Four horizontal wires stiffen the grid in the rear wall of a hamper; please design that wire.

The wall is a shallow tray in plan. Its frame's rails lie in the datum plane, but the frame's two uprights, 4 mm wire, stand 20 mm forward of it and 200 mm each side of the middle. Between them, six uprights of 2.5 mm wire lap the back of the rails, centred 3.05 mm behind the datum and up to 142.9 mm from the middle.

The wire has to be resistance welded to all eight uprights, with 0.2 mm of setdown, and close the gap at the forward-turned edges against clothes. The hamper's raised floor, about 0.4 kg, leans on one of the four. Laundry adds up to 45 N, spread and shared with the uprights. Output is 200,000 wires a year, coated after welding.

The wire must follow the tray: across the back, then forward to the frame's uprights. I use 2.5 mm C10C wire, which welds readily, bent from the coil.

The back run lies 0.75 mm behind the datum. There it touches the fronts of the light uprights and stays flush with the rails, clear of the pocket that the floor leans into.

At 200 mm from the middle each end turns forward. A square turn would run straight into the frame's upright, which stands on the same line. The return therefore turns about 8.5 degrees short of square and passes outside the upright, 3.05 mm between centres, which is a welded lap. It ends 2 mm past the upright's centre, level with its front.

The bends have a centre-line radius of 3.75 mm, or 1.5 wire diameters.

The model, in FreeCAD:

```python
"""Rear level wire."""

import FreeCAD as App
import Part
from FreeCAD import Vector
from math import asin, cos, pi, sin, tan

FRAME_D = 4
GRID_D = 2.5
BEND = 1.5  # centre-line radius, in wire diameters
OVERHANG = 2  # of a grid wire's end, past the centre of the last wire that it crosses
SETDOWN = 0.2
TOUCH = (FRAME_D + GRID_D) / 2
LAP = TOUCH - SETDOWN  # from a frame's plane to the wires that are welded on it
FLUSH = TOUCH - GRID_D  # and to the wires under those, whose ends are set over to lap the frame too
WIDTH = 400
RETURN = 20
SPLAY = asin(LAP / (RETURN + FLUSH))  # the rear level wires turn a little short of square, to lap the uprights

d = GRID_D

# Right-hand end of the wire, and the two ends of the bend next to it
end_y = -RETURN - OVERHANG
end_x = WIDTH / 2 + tan(SPLAY) * (FLUSH - end_y)
turn = pi / 2 - SPLAY
setback = BEND * d * tan(turn / 2)  # from the corner to each end of the bend
leg_x = WIDTH / 2 + setback * sin(SPLAY)
leg_y = FLUSH - setback * cos(SPLAY)
bar_x = WIDTH / 2 - setback

# Middle of the bend
mid_x = bar_x + BEND * d * sin(turn / 2)
mid_y = FLUSH - BEND * d * (1 - cos(turn / 2))

path = Part.Wire([
    Part.LineSegment(Vector(end_x, end_y, 0), Vector(leg_x, leg_y, 0)).toShape(),
    Part.Arc(Vector(leg_x, leg_y, 0), Vector(mid_x, mid_y, 0), Vector(bar_x, FLUSH, 0)).toShape(),
    Part.LineSegment(Vector(bar_x, FLUSH, 0), Vector(-bar_x, FLUSH, 0)).toShape(),
    Part.Arc(Vector(-bar_x, FLUSH, 0), Vector(-mid_x, mid_y, 0), Vector(-leg_x, leg_y, 0)).toShape(),
    Part.LineSegment(Vector(-leg_x, leg_y, 0), Vector(-end_x, end_y, 0)).toShape(),
])

section = Part.Wire(Part.makeCircle(d / 2, Vector(end_x, end_y, 0), Vector(-sin(SPLAY), cos(SPLAY), 0)))
result = path.makePipeShell([section], True, False)
Part.show(result)
```
